- Weatherproof top of a delivery robot's cargo lid, and the upper face of its sandwich.
- Datum: the lid's underside and centre.
- A flat ASA plate, 440 × 452 × 2 mm with 18 mm corners, closes the underside. On it lies a foam core, 434 × 446 × 12 mm with 15 mm corners. Both are bonded in, and the core's edge must not see water.
- Along the hinge, at one 444 mm end, a finger guard of 2 mm ASA, 404 mm long, is bonded inside the skirt by a tab 10 mm high. The plate's edge is notched 2.2 mm deep for it. A soft foam wedge, 404 × 10 × 4 mm, is stuck to the skirt's outer face there.
- The lid lies in a roof opening of 452 × 470 mm with 24 mm corners, its top flush with the roof at the ends, about 16 mm above the datum. Along the sides the roof curves down to the datum's height, and the skirt stands free.
- It swings up 95° on arms below and is pulled down onto a gasket. Hands will lean on it.
- Full sun, frost, rain; it must stay flat.
- White. 100 a year.

To keep water from the foam, the skin turns down all round and reaches the lower plate. That shallow dish is vacuum-formed from 2 mm ASA over a simple plug, a cheap tool for 100 lids a year. ASA matches the plate below: with one plastic on both faces, an even change of temperature doesn't bow the sandwich.

The wall comes out at about 1.8 mm, so the skirt is 2 + 12 + 1.8 = 15.8 mm deep. It leans in 2.9° to release from the plug. Its lower edge measures 444 × 456 mm outside and 440.4 mm across inside, so the plate drops in with 0.2 mm a side for adhesive at its lower edge and, as the skirt leans in, 0.1 mm at its upper edge. Along the hinge the guard stands between plate and skirt, and adhesive must fill the joints on both its faces to keep the water out. In the roof's opening it leaves 4 mm at the sides and 7 mm at the ends.

The upper edge is rounded to 3.5 mm, which helps forming and is kind to hands.

The part in FreeCAD (millimetres):

```python
"""Lid skin. Its skirt reaches down round the core to the lid's plate, and is bonded to it, or along the hinge to the finger guard."""

import FreeCAD as App
import Part
from FreeCAD import Vector

LID = (444, 456)
LID_R = 20
LID_SHEET = 2
LID_SKIN_T = 1.8
LID_CORE_T = 12
LID_T = LID_SKIN_T + LID_CORE_T + LID_SHEET
LID_PROFILE = [(0, 0, 0), (0.8, LID_T, 3.5), (LID_R, LID_T, 0)]  # inset, height, rounding


def skin(profile, wall):
    """The half section of a wall inside a profile of (radius, height, rounding)."""
    (foot_r, foot_z, _), (top_r, top_z, rounding), (end_r, _, _) = profile
    up = Vector(0, 0, 1)
    out = Vector(top_z - foot_z, 0, foot_r - top_r).normalize()
    centre_z = top_z - rounding
    centre_r = foot_r - (rounding + (centre_z - foot_z) * out.z) / out.x
    centre = Vector(centre_r, 0, centre_z)
    sides, feet, ends = [], [], []
    for gap in (0, wall):
        radius = rounding - gap
        foot = Vector(foot_r - gap / out.x, 0, foot_z)
        end = Vector(end_r, 0, top_z - gap)
        a = centre + out * radius
        middle = centre + (out + up).normalize() * radius
        b = centre + up * radius
        sides.append([
            Part.LineSegment(foot, a).toShape(),
            Part.Arc(a, middle, b).toShape(),
            Part.LineSegment(b, end).toShape(),
        ])
        feet.append(foot)
        ends.append(end)
    outer, inner = sides
    first = Part.LineSegment(*feet).toShape()
    last = Part.LineSegment(*ends).toShape()
    return Part.Face(Part.Wire([*outer, last, *reversed(inner), first]))


def dish(profile, size, r, wall):
    """Such a section, of (inset, height, rounding), run round a rounded rectangle and closed in the middle."""
    top = profile[-1][1]
    section = skin([(r - x, z, rounding) for x, z, rounding in profile], wall)
    x, y = size[0] / 2 - r, size[1] / 2 - r  # the axes of the corners
    corner = section.revolve(Vector(0, 0, 0), Vector(0, 0, 1), 90)
    parts = []
    for cx, cy, angle, length in [
        (x, y, 0, 2 * y),
        (-x, y, 90, 2 * x),
        (-x, -y, 180, 2 * y),
        (x, -y, 270, 2 * x),
    ]:
        place = App.Placement(Vector(cx, cy, 0), App.Rotation(Vector(0, 0, 1), angle)).toMatrix()
        side = section.extrude(Vector(0, -length, 0))
        parts += [corner.transformed(place), side.transformed(place)]
    middle = Part.makeBox(2 * x, 2 * y, wall, Vector(-x, -y, top - wall))
    return middle.multiFuse(parts).removeSplitter()


result = dish(LID_PROFILE, LID, LID_R, LID_SKIN_T)
Part.show(result)
```
